Under the deck of a brick gripper, a rocker that keeps two jaws in step turns on a 16 mm pin. A pair of hangers carries this pin 137 mm below the deck's underside, with 64 mm between their inner faces; the rocker's 63 mm hub turns between them. Normally the load is small. If one air cylinder is held back, the pin pushes each hanger with 7.85 kN, level and in the hanger's own plane, either way. We need 120 hangers a year, and the pin must pass freely through both.

Each hanger is a cantilever from the deck, loaded at its tip in its own plane. A flat plate on edge does this well, so I laser-cut it from 8 mm S235.

At the deck the moment is 7.85 kN × 137 mm = 1.08 kN m. A root 90 mm wide has a section modulus of 8 × 90² / 6 = 10,800 mm³ and works at 100 MPa. From there the sides run straight to a 22 mm radius round the pin. At first the section modulus falls about as fast as the moment, so the stress stays close to 100 MPa over the upper part and drops lower down.

The pin bears on 7 × 16 mm between the lead-ins, at 70 MPa.

Two holes finished separately wouldn't line up after welding. The pair is welded to the bare deck first and then reamed in line to 16 mm, with a 0.5 mm lead-in at each mouth.

CAD program (CadQuery, mm):

```python
"""Hanger. The origin is on the pin's axis, in one face of the plate; Y points up to the deck."""

import math
import cadquery as cq

LEAD_IN = 0.5
BEAM_H = 162
BEAM_Z = 215
CARRIAGE_T = 8
BLOCK_SEAT_DEPTH = 2
CARRIAGE_Z = BEAM_Z + BEAM_H
CARRIAGE_TOP = CARRIAGE_Z + CARRIAGE_T
BLOCK_H = 36
SEAT_T = 8
BLOCK_Z = CARRIAGE_TOP - BLOCK_SEAT_DEPTH
GUIDE_Z = BLOCK_Z + BLOCK_H
ARM_H = 80
CROSS_H = 60
ARM_Z = GUIDE_Z + SEAT_T
CROSS_Z = ARM_Z + ARM_H
DECK_Z = CROSS_Z + CROSS_H
PIVOT_Z = 430
PIN_D = 16
HANGER_W = 90
HANGER_T = 8
HANGER_R = 22


def reamed(d, length):
    """A through hole from z = 0 up, with a lead-in at both mouths."""
    r = d / 2
    return (
        cq.Workplane("XZ")
        .polyline([(0, 0), (r + LEAD_IN, 0), (r, LEAD_IN), (r, length - LEAD_IN), (r + LEAD_IN, length), (0, length)])
        .close()
        .revolve(360, (0, 0), (0, 1))
    )


def tangent(x, y, r, side):
    """Where a line from (x, y) touches the circle of radius r about the origin."""
    angle = math.atan2(y, x) + side * math.acos(r / math.hypot(x, y))
    return r * math.cos(angle), r * math.sin(angle)


top = DECK_Z - PIVOT_Z
left, right = tangent(-HANGER_W / 2, top, HANGER_R, 1), tangent(HANGER_W / 2, top, HANGER_R, -1)
hanger = (
    cq.Workplane("XY")
    .moveTo(*right)
    .lineTo(HANGER_W / 2, top)
    .lineTo(-HANGER_W / 2, top)
    .lineTo(*left)
    .threePointArc((0, -HANGER_R), right)
    .close()
    .extrude(HANGER_T)
    .cut(reamed(PIN_D, HANGER_T))
)

result = hanger
```
